A folding arm needs a journal to turn on, by hand, through 57 degrees. It stands upright between two plates of 2 mm phenolic laminate that must be held 32 mm apart. Both plates have 6 mm holes on the pivot's axis, and an M4 bolt runs through the lot and draws them together.

The arm's aluminium root has an 8 mm bore and is 25.8 mm high. Above and below it lie a nylon washer, 1.6 mm thick with an 8.4 mm bore, then a steel shim of 0.5 mm and, against the plate, a disc spring, both with an 8.2 mm bore. The spring is squeezed from 1.25 to 1.0 mm high when the plates are at their right distance. Each spring then presses with 960 N, which gives the arm its drag. Dust gets in. We use 2,400 of these a year.

The bolt must clamp this piece and not the arm, so its shoulders set the plates' distance. They are 32 mm apart, and that length matters. If it were 0.1 mm too long, each spring would lose 0.05 mm of its 0.25 mm squeeze, a fifth.

I turn it from 6061 bar and hard-anodise it, because the arm's aluminium bore would gall on bare aluminium. The journal is 7.94 mm, which leaves 0.06 mm for grease.

Pilots of 5.9 mm at both ends stand in the plates' holes and carry side loads there, so the bolt doesn't have to. They are 1.8 mm long, 0.2 mm short of the plate's thickness, so that the bolt always presses on the plate. The bore is 4.2 mm. Small chamfers ease assembly. The shoulders are narrow, so the bolt must be tightened with care on laminate.

The model, in build123d:

```python
"""Pivot sleeve. The arm's journal. The pivot bolt clamps it between the plates, so its length sets the disc springs' pressure."""

from build123d import *

GAP = 32  # between the centre plates
CLEAR = {2.5: 2.7, 3: 3.2, 4: 4.2}  # close clearance holes
SLEEVE_D, SLEEVE_PLAY = 8, 0.06  # hard anodised and greased
SLEEVE_PILOT_D, SLEEVE_PILOT_L, SLEEVE_PILOT_PLAY = 6, 1.8, 0.1  # it stands in both plates

with BuildPart() as sleeve:
    Cylinder((SLEEVE_D - SLEEVE_PLAY) / 2, GAP)
    Cylinder((SLEEVE_PILOT_D - SLEEVE_PILOT_PLAY) / 2, GAP + 2 * SLEEVE_PILOT_L)
    rims = sleeve.edges().filter_by(GeomType.CIRCLE)
    chamfer(rims.filter_by(lambda rim: rim.radius > SLEEVE_PILOT_D / 2 or abs(rim.center().Z) > GAP / 2 + 1), 0.3)
    Hole(CLEAR[4] / 2)

result = sleeve.part
```
